This shaft carries the rotor of a hybrid stepper and drives a gearhead. Positions are from the motor's rear face.

- Rear ball bearing, 5 x 16 x 5 mm: 3.8 to 8.8 mm.
- Two toothed cores with an axially magnetised ring of 8.2 mm bore between them: 10.5 to 36.5 mm together. The cores' 8 mm bores have a flat 3.3 mm from the axis, which sets their angle; they are punched to ±0.03 mm and must never come loose.
- Front ball bearing, 8 x 16 x 5 mm: 42.8 to 47.8 mm.
- A hardened pinion with a shank 5 mm long, pressed into this shaft: a ground land 4.52 mm across centres it, and a knurl 4.58 mm across, on the 2.5 mm next to the teeth, cuts into the softer shaft against slip. Its teeth start at 53.4 mm. Ahead of the front bearing the shaft passes through an 8.8 mm hole.

Torque reaches 0.44 N·m, and the teeth then push sideways with 134 N at 56 mm. The cores' teeth are ground on this shaft and must run true to the bearings within 0.005 mm. It turns at up to 300 rpm; 20,000 a year.

A magnetic shaft would short-circuit the ring magnet, so it is stainless 303, which is non-magnetic and turns well.

The tooth load acts 10.7 mm beyond the middle of the front bearing. That bends the 8 mm journal with 134 × 10.7 = 1430 N·mm, or 28 MPa: little stress, and little tilt at the teeth.

Everything but the front bearing and the pinion goes on from the rear. The core seat is 8.05 mm, 0.05 mm over the nominal bore, so the loosest core still grips. A flat runs its whole length, and a 10 mm collar stops the cores at 36.5 mm. The collar's other face stops the front bearing, and the step down to 5 mm stops the rear one. Both journals are 0.006 mm over size.

The nose is 7.9 mm, so the front bearing slides over it freely. Its 4.5 mm socket is 5.5 mm deep for the pinion's shank. The socket's coned mouth and a centre hole at the rear let journals and core seat be ground in one holding, and the teeth later on the same centres.

The part in FreeCAD (millimetres):

```python
"""Rotor shaft. The cores go on from the rear, along the flat and up to the collar; each bearing stops on a shoulder; the pinion plugs into the nose."""

from math import radians, tan
import FreeCAD as App
import Part
from FreeCAD import Vector

PILOT_H = 2
LEAD_IN = 0.3
BELL_L = 10.5
BELL_FLOOR = 2.5
FRONT_SEAT_Z = 1.2 - PILOT_H  # the front bearing reaches into the pilot, close behind the pinion
SHEET, STATOR_SHEETS = 0.5, 52  # the die gauges the strip and stacks to length, within half a sheet
STACK_L = SHEET * STATOR_SHEETS
CORE_BORE, CORE_GRIP = 8, 0.05  # the punched bore holds +-0.03 and the ground seat +-0.005, so the loosest core is still 0.015 tight
CORE_FLAT, ROTOR_COLLAR_D = 3.3, 10  # the flat that clocks the cores, from the axis
BEARING_W = 5
BEARING_GRIP = 0.006
REAR_BORE = 5
FRONT_BORE = 8
ROTOR_NOSE_D, ROTOR_NOSE_CHAMFER = 7.9, 0.6
CENTRE_HOLE_D = 1.6
WAVE_ROOM = 0.8
SHIM_T = 0.5
MOTOR_L = 2 * BELL_L + STACK_L
BEARING_Z = BELL_FLOOR + SHIM_T + WAVE_ROOM
FRONT_BEARING_Z = MOTOR_L - FRONT_SEAT_Z - BEARING_W
SHAFT_REAR = BEARING_Z - 0.4
SHANK_D = 4.5
SOCKET_L = 5.5
PLATE_H = 5.3
COLLAR_T = 1
END_FLOAT = 0.2
SHOULDER_Z = PLATE_H + COLLAR_T + END_FLOAT
IDLER_WHEEL_Z = SHOULDER_Z + LEAD_IN
PINION_Z = IDLER_WHEEL_Z - 2 * END_FLOAT


def half_section(points):
    """A face of (radius, z) points, to be revolved about z."""
    corners = [Vector(r, 0, z) for r, z in points]
    return Part.Face(Part.makePolygon(corners + corners[:1]))


def centre_hole():
    return half_section([(0, 0), (CENTRE_HOLE_D / 2, 0), (0, CENTRE_HOLE_D / 2 / tan(radians(30)))])


def revolve(face):
    return face.revolve(Vector(0, 0, 0), Vector(0, 0, 1), 360)


rear, front, core = (REAR_BORE + BEARING_GRIP) / 2, (FRONT_BORE + BEARING_GRIP) / 2, (CORE_BORE + CORE_GRIP) / 2
collar, nose, socket = ROTOR_COLLAR_D / 2, ROTOR_NOSE_D / 2, SHANK_D / 2
shoulder, stop, tip = BEARING_Z + BEARING_W, BELL_L + STACK_L, MOTOR_L + PINION_Z
journal_end, floor = FRONT_BEARING_Z + BEARING_W, tip - SOCKET_L

shaft = revolve(half_section([(0, SHAFT_REAR), (rear - LEAD_IN, SHAFT_REAR), (rear, SHAFT_REAR + LEAD_IN), (rear, shoulder), (core - LEAD_IN, shoulder),
                              (core, shoulder + LEAD_IN), (core, stop), (collar, stop), (collar, FRONT_BEARING_Z), (front, FRONT_BEARING_Z), (front, journal_end),
                              (nose, journal_end + LEAD_IN), (nose, tip - ROTOR_NOSE_CHAMFER), (nose - ROTOR_NOSE_CHAMFER, tip), (0, tip)]))
shaft = shaft.cut(revolve(centre_hole().translated(Vector(0, 0, SHAFT_REAR))))
shaft = shaft.cut(revolve(half_section([(0, tip), (socket + LEAD_IN, tip), (socket, tip - LEAD_IN / tan(radians(30))), (socket, floor), (socket - 0.1, floor),  # its mouth is the second centre
                                        (socket - 0.1, floor - 0.5), (0, floor - 0.5 - (socket - 0.1) * tan(radians(20)))])))
shaft = shaft.cut(Part.makeBox(CORE_BORE, CORE_BORE, stop - shoulder, Vector(CORE_FLAT + CORE_GRIP / 2, -CORE_BORE / 2, shoulder)))

result = shaft
Part.show(result)
```
